You are designing the last wheel of a small gear train. It turns at up to 100 rpm and swings a slotted rocker that moves a toy's head.

Datum: the wheel's axis, Z along it, mm.
- Driving pinion: 12 teeth, module 0.5, 20°, profile shift +0.35, 12.0 away, present from Z -4 to 3.4. Ratio 3:1. It is one piece with a larger wheel, 18.65 across, from Z -7 to -4, whose teeth pass 2.67 from the datum axis.
- Axle: a fixed steel pin 3 across, held at one end only. It stands out of a post at Z -8.1 and ends at Z 2.5. Ridges on its other half bite into the post, but nothing on the pin holds the wheel back.
- Rocker: pivot 12.5 from the axis, plate from Z 10.8 to 13.2, with a slot 3.2 wide. The housing holds it along Z, with 0.1 of play each way. It must swing 15° each way.

The greatest force in the slot is 14 N, when a safety catch in the neck lets go. It runs indoors, greased, with 60,000 wanted a year.

Wheel, hub and crank pin are one acetal moulding: it runs on steel and against plastic with a little grease, and nothing can come loose.

The wheel has 36 teeth and is 3 mm wide, with a profile shift of -0.35 to match the pinion at 12 mm. For a swing of 15° the throw is 12.5 × sin 15.3° = 3.3 mm.

The crank pin has to reach over to the rocker. It stands on a post 4 mm across that thickens slightly toward the wheel, and only its end is 3 mm, where it enters the slot. The post's root sees 14 N × 9 mm = 126 N·mm, or about 18 MPa, which acetal stands easily. Its shoulder ends 0.1 mm below the rocker.

A long hub, from Z -8 to the wheel, keeps the gear from tilting on an axle that is held at one end. It is 5 mm across where it passes the pinion's larger wheel, and clears it by only 0.18 mm, so it cannot be made thicker. The bore is blind, closed by a small cap on the wheel. The rocker, just above the crank post's shoulder, keeps the wheel on its axle, and so the steel pin cannot work its way out either: it meets the cap after 0.2 mm.

The model, in FreeCAD:

```python
"""Head crank. The head train's last wheel, with the pin that swings the rocker. Its blind bore keeps the stub pin in."""

import math
import FreeCAD as App
import Part
from FreeCAD import Vector


def polar(r, angle):
    return Vector(r * math.cos(math.radians(angle)), r * math.sin(math.radians(angle)), 0)


DRAFT = 0.6
PLAY = 0.1
MODULE = 0.5
WHEEL = 36
SHIFT = 0.35
BACKLASH = 0.1
WHEEL_W = 3
SECOND_Z = 7
STUB_PIN_D = 3
HEAD_THROW = 3.3
CRANK_PIN_D = 3
ROCKER_Z = 12
ROCKER_T = 2.4
BOX_DRAFT = 0.5


def post(at, d, z0, z1, draft=DRAFT):
    """A round post or hole along Z: d across at z0, growing by its draft toward z1."""
    x, y = at
    base, axis, long = Vector(x, y, z0), Vector(0, 0, z1 - z0), abs(z1 - z0)
    if not draft:
        return Part.makeCylinder(d / 2, long, base, axis)
    return Part.makeCone(d / 2, d / 2 + long * math.tan(math.radians(draft)), long, base, axis)


def gear_face(teeth, shift):
    """An involute gear of 20 degrees with a tooth on +X."""
    pitch, pressure = MODULE * teeth / 2, math.radians(20)
    base, root, tip = pitch * math.cos(pressure), pitch + MODULE * (shift - 1.25), pitch + MODULE * (shift + 1)
    involute = lambda r: math.tan(a := math.acos(min(base / r, 1))) - a
    width = lambda r: math.degrees((MODULE * (math.pi / 2 + 2 * shift * math.tan(pressure)) - BACKLASH / 2) / 2 / pitch + involute(pitch) - involute(r))
    radii, step, edges = (root, (root + tip) / 2, tip), 360 / teeth, []
    for k in range(teeth):
        rise, fall = ([polar(r, k * step + s * width(r)) for r in radii] for s in (-1, 1))
        edges += [
            Part.Arc(*rise).toShape(),
            Part.LineSegment(rise[2], fall[2]).toShape(),
            Part.Arc(*fall[::-1]).toShape(),
            Part.LineSegment(fall[0], polar(root, (k + 1) * step - width(root))).toShape(),
        ]
    return Part.Face(Part.Wire(edges))


gear = gear_face(WHEEL, -SHIFT).extrude(Vector(0, 0, WHEEL_W))
gear = gear.fuse(post((0, 0), STUB_PIN_D + 1.9, -SECOND_Z - 1, 0))
gear = gear.fuse(post((0, 0), STUB_PIN_D + 1.9, WHEEL_W + 1, WHEEL_W))
gear = gear.fuse(post((HEAD_THROW, 0), 4, ROCKER_Z - ROCKER_T / 2 - PLAY, WHEEL_W))
gear = gear.fuse(post((HEAD_THROW, 0), CRANK_PIN_D, WHEEL_W, ROCKER_Z + ROCKER_T / 2 + 0.5, 0)).removeSplitter()
gear = gear.cut(post((0, 0), STUB_PIN_D + PLAY, WHEEL_W - 0.3, -SECOND_Z - 1, BOX_DRAFT))

result = gear
Part.show(result)
```
